This is the outer wall round the wheeled base of an indoor reception robot, 100 a year; it keeps feet and dust away from the drive and stands round a rounded chassis plate of 504 by 516 mm, 39 mm above the floor. From the floor and the base's middle, it meets a lid at 166 mm and eleven M4 lugs at 50 mm: three each in front and on both sides, 100 mm apart, and two at the back, 170 mm either side. At the back it must let out a battery 100 mm wide with its top at 114 mm, between posts reaching 64 mm either side, and clear two 50 mm caster wheels that swing 44 mm about points 106 mm either side and 215 mm behind the middle; leads pass to a rear panel at 142 mm, which has a switch and a charging socket 70 mm either side, contacts in the middle and, 112 mm to the robot's right, an isolator with a body of 19 by 22 mm, and to a lamp in front at 96 mm.

A closed wall half a metre across, at 100 a year, suits vacuum forming: one plug, no mould halves. The plug's foot takes up 0.22 m² of sheet, which must stretch over 0.20 m² of floor and 0.21 m² of wall, so it thins to little over half. I therefore form 6 mm ABS as a tub, blown into a bubble first so that it thins evenly, which leaves a wall of about 3 mm; then I saw it to a ring, rout the notches and drill the holes.

The wall leans inward as it rises, from about 523 mm long at the bottom to 492 at the top, so it leaves the plug freely. It runs from 36 mm to just under the lid.

Two notches overlap at the back. The battery's doorway is 132 mm wide, which clears the posts by 2 mm a side, and ends at 116 mm, 2 mm above the battery. The casters' notch is 300 mm wide, twice 106 + 44, and ends 53 mm above the floor, so the wheels can swing out under the wall.

Eleven 4.5 mm holes take the M4 screws. Leads and the backs of the panel's fittings pass through two holes of 26 mm and two of 32 behind the rear panel, and a 10 mm hole holds the lamp.

The model, in CadQuery:

```python
"""Base shell."""

import math
import cadquery as cq

WALL = 3
TACK = 0.1
CLEAR = {3: 3.4, 4: 4.5, 5: 5.5, 6: 6.6}  # clearance holes by screw size
BASE = [(10, 257, 263), (40, 255.5, 261.5), (70, 254, 260), (100, 252, 258), (135, 247, 253), (166, 241, 246), (180, 238, 242)]
BASE_N = 2.45
SHELL_Z = (36, 166)
RIM_SCREW_Z = 50
RIM_SCREW_PITCH = 100
REAR_SCREW_X = 170
DOORWAY, CASTER_ARCH = (132, 116), (300, 53)  # notches in the back of the base, for the battery and for the casters' swing: width, top
LAMP_Z = 96
DOCK_Y = 265
DOCK_Z = 142
DOCK_HOLES = (26, 32)
ISOLATOR_X = -112
SWITCH_X = 70
LED_D = 10


def smooth(rows, parts):
    """The rows, with more between them, on smooth curves through the given ones."""
    steps = [math.hypot(b[0] - a[0], max(abs(v - u) for u, v in zip(a[1:5], b[1:5]))) for a, b in zip(rows, rows[1:])]
    rates = [[(v - u) / h for u, v in zip(a, b)] for a, b, h in zip(rows, rows[1:], steps)]
    inner = [[(p * k + q * h) / (h + k) for p, q in zip(a, b)] for a, b, h, k in zip(rates, rates[1:], steps, steps[1:])]
    slopes = [rates[0], *inner, rates[-1]]
    return [tuple((1 + 2 * t) * (1 - t) ** 2 * a + t * (1 - t) ** 2 * h * p + t * t * (3 - 2 * t) * b + t * t * (t - 1) * h * q
                  for a, b, p, q in zip(rows[k], rows[k + 1], slopes[k], slopes[k + 1]))
            for k, h in enumerate(steps) for t in (i / parts for i in range(parts))] + [tuple(rows[-1])]


def row_at(rows, z):
    fine = smooth(rows, 16)
    k = sum(r[0] <= z for r in fine)
    a, b = fine[k - 1], fine[k]
    return tuple(u + (v - u) * (z - a[0]) / (b[0] - a[0]) for u, v in zip(a, b))


def oval(row, count=32):
    """Points round a closed section: z, x0, x1, y0, y1 and its fullness (2 is an ellipse)."""
    z, x0, x1, y0, y1, n = row
    points = []
    for k in range(count):
        c, s = -math.cos(2 * math.pi * k / count), -math.sin(2 * math.pi * k / count)
        r = (abs(c) ** n + abs(s) ** n) ** (1 / n)
        points.append(cq.Vector((x0 + x1) / 2 + (x1 - x0) / 2 * c / r, (y0 + y1) / 2 + (y1 - y0) / 2 * s / r, z))
    return points


def lofted(grid, grow):
    """The solid through a grid of points, grown (or shrunk) square to its surface."""
    wires, last, count = [], len(grid) - 1, len(grid[0])
    for i, row in enumerate(grid):
        below, above, points = grid[max(i - 1, 0)], grid[min(i + 1, last)], []
        for j, p in enumerate(row):
            a, b = (j - 1) % count, (j + 1) % count
            up = sum((d.normalized() for d in (p - below[j], above[j] - p) if d.Length > 0), cq.Vector())
            points.append(p + (row[b] - row[a]).cross(up).normalized() * grow)
        if i in (0, last):
            level = sum(q.z for q in points) / count
            points = [cq.Vector(p.x, p.y, level) for p in points]
        curve = cq.Edge.makeSpline(points, periodic=True, parameters=[float(k) for k in range(count + 1)])
        wires.append(cq.Wire.assembleEdges([curve]))
    return cq.Solid.makeLoft(wires)


def base(grow=0):
    return cq.Workplane(obj=lofted([oval((z, -x, x, -y, y, BASE_N), 48) for z, x, y in smooth(BASE, 2)], grow))


def on_base(quarter, offset, z):
    """The plane that touches the base shell, offset from the middle of its front (0), left (1), back (2) or right (3)."""
    def spot(offset, z):
        _, x, y = row_at(BASE, z)
        wide, deep = (y, x) if quarter % 2 else (x, y)
        px, py = offset, -deep * (1 - abs(offset / wide) ** BASE_N) ** (1 / BASE_N)
        for _ in range(quarter):
            px, py = -py, px
        return cq.Vector(px, py, z)
    across = spot(offset + 1, z) - spot(offset - 1, z)
    return cq.Plane(spot(offset, z), across, across.cross(spot(offset, z + 1) - spot(offset, z - 1)))


def rim_screws():
    """The planes of the eleven screws round the rim, on the base shell."""
    return [on_base(quarter, offset, RIM_SCREW_Z) for quarter in range(4)
            for offset in ((-REAR_SCREW_X, REAR_SCREW_X) if quarter == 2 else (-RIM_SCREW_PITCH, 0, RIM_SCREW_PITCH))]


def dock_holes():
    """x, diameter: where the switch, the charging socket, the contacts' leads and the isolator pass the base shell."""
    small, large = DOCK_HOLES
    return [(SWITCH_X, small), (-SWITCH_X, small), (0, large), (ISOLATOR_X, large)]


def rear_notch(width, top):
    return cq.Workplane("XY", origin=(0, 150, 0)).box(width, 250, top, centered=(True, False, False))


def drill(plane, d):
    """A pin through the wall, half of it on each side of the plane."""
    return cq.Workplane(plane).workplane(offset=-6).circle(d / 2).extrude(12)


band = cq.Workplane("XY", origin=(0, 0, SHELL_Z[0])).box(800, 800, SHELL_Z[1] - TACK - SHELL_Z[0], centered=(True, True, False))
result = base().intersect(band).cut(base(-WALL))

screws = cq.Workplane("XY")
for plane in rim_screws():
    screws = screws.add(drill(plane, CLEAR[4]))
result = result.cut(screws)
result = result.cut(drill(on_base(0, 0, LAMP_Z), LED_D))
for x, d in dock_holes():
    result = result.cut(cq.Workplane("XZ", origin=(x, DOCK_Y, DOCK_Z)).circle(d / 2).extrude(50))

result = result.cut(rear_notch(*DOORWAY)).cut(rear_notch(*CASTER_ARCH))
```
